Design the housing round one pair of spur gears that turns a picking robot's tool. It hangs under the robot's flat base; depths are measured down from that face.

- Large wheel: 129.6 over the teeth, 15 to 23 deep, on the main axis. The head of the screw that holds it on its shaft rises to 9.5 deep.
- Pinion: 27.2 over the teeth, 14 to 26 deep, 76.8 from the main axis. Its servo stands on top of the housing, in a 68 mm square opening of the base, with a 60 mm square flange, a pilot of 50 × 3, four M4 screws on radius 35, and a shaft 30 long.
- Below, a bearing housing closes the box at 34 deep. It has a spigot of 132.92 × 5, concentric with the wheel.
- Four M6 screws on radius 73 come up through both into the base, at 60°, 150°, 210° and 300° from the servo's direction.
- The gears' play must be adjustable.
- 6 N m at the wheel; dust outside. 150 a year.

The tooth force is only 6 N m / 0.064 m = 94 N, so the box is shaped by its neighbours, not by strength. At 150 a year I mill it from 6061-T6 plate, 34 thick, and anodise it; a casting would need the same bores cut anyway.

From below comes one pocket of 133, 26 deep. It clears the wheel and, by 1.5 mm, the head of the wheel's screw, and its mouth also centres the bearing housing's spigot, so wheel and bearings share one axis. That leaves an 8 mm roof. From above, a 30 mm well for the pinion breaks into the pocket and stops 3 mm short of the underside, which keeps that end closed.

The servo's seat is 50.3 for a 50 mm pilot. With its screws loose the motor shifts by that play, and the fitter sets the mesh before tightening. Outside, a round of radius 80, cut to 148 wide, leaves a wall round the through holes, and an 82 mm square nose carries the servo and covers the base's opening.

CAD program (CadQuery, mm):

```python
"""Turn gearbox. z points up, and the base's face, from which the brief measures depths, lies at z = 136; the main axis is x = y = 0, and the servo stands on +x."""

import math
import cadquery as cq

G18, G14 = 9.73, 13.16  # ISO 228 G1/8 and G1/4
PITCH = {3: 0.5, 4: 0.7, 5: 0.8, 6: 1, 8: 1.25, 10: 1.5, 12: 1.75, 16: 2, 20: 2.5, 30: 3.5, G18: 0.907, G14: 1.337}
CLEAR = {3: 3.4, 4: 4.5, 5: 5.5, 6: 6.6, 8: 9, 10: 11}


def sin(angle):
    return math.sin(math.radians(angle))


def cos(angle):
    return math.cos(math.radians(angle))


def polar(radius, angle):
    return radius * cos(angle), radius * sin(angle)


def circle_of(radius, count, first=0, centre=(0, 0)):
    return [(centre[0] + radius * cos(first + 360 * k / count), centre[1] + radius * sin(first + 360 * k / count)) for k in range(count)]


SEAT_Z = 136
TURN_MODULE = 0.8
TURN_PINION, TURN_WHEEL = 32, 160  # teeth
MESH_PLAY = 0.3  # of the servo's pilot in its seat; the backlash is read at the turn shaft while it is set
TURN_CENTRES = TURN_MODULE * (TURN_WHEEL + TURN_PINION) / 2
TURN_BOX_Z = 102
TURN_BOX_R = 80
TURN_BOX_W = 148
TURN_NOSE = 82
TURN_POCKET = 133
TURN_ROOF = 128
TURN_BOLTS = [polar(73, a) for a in (60, 150, 210, 300)]
TURN_MOTOR_SCREWS = circle_of(35, 4, 45, (TURN_CENTRES, 0))


def tapped(size, depth):
    pitch = PITCH[size]
    d = round(size - pitch, 1)
    end = depth + 2 * pitch
    return (
        cq.Workplane("XZ")
        .polyline([(0, 0), (size / 2, 0), (size / 2, -depth), (d / 2, -depth), (d / 2, -end), (0, -end - 0.3 * d)])
        .close()
        .revolve(360, (0, 0, 0), (0, 1, 0))
    )


LEAD_IN = 0.5
SERVO_PILOT, PINION_ROOM = (50 + MESH_PLAY, SEAT_Z - 3.5), (30, 105)  # diameter, floor

height = SEAT_Z - TURN_BOX_Z
base = cq.Workplane("XY", origin=(0, 0, TURN_BOX_Z))
nose = base.center(TURN_CENTRES, 0).rect(TURN_NOSE, TURN_NOSE).extrude(height)
box = (
    base.circle(TURN_BOX_R)
    .extrude(height)
    .intersect(base.rect(2 * TURN_BOX_W, TURN_BOX_W).extrude(height))
    .union(nose)
    .edges("|Z")
    .fillet(9)
)

# wheel pocket, with its lead-in at the mouth
r = TURN_POCKET / 2
pocket = (
    cq.Workplane("XZ")
    .polyline([(0, TURN_BOX_Z), (r + LEAD_IN, TURN_BOX_Z), (r, TURN_BOX_Z + LEAD_IN), (r, TURN_ROOF), (0, TURN_ROOF)])
    .close()
    .revolve(360, (0, 0, 0), (0, 1, 0))
)
box = box.cut(pocket)

# servo seat and pinion room
for d, floor in (SERVO_PILOT, PINION_ROOM):
    box = box.cut(cq.Workplane("XY", origin=(TURN_CENTRES, 0, floor)).circle(d / 2).extrude(SEAT_Z - floor))

# bolts and servo screws
box = box.cut(base.pushPoints(TURN_BOLTS).circle(CLEAR[6] / 2).extrude(height))
screw_hole = tapped(4, 10)
for x, y in TURN_MOTOR_SCREWS:
    box = box.cut(screw_hole.translate((x, y, SEAT_Z)))

result = box
```
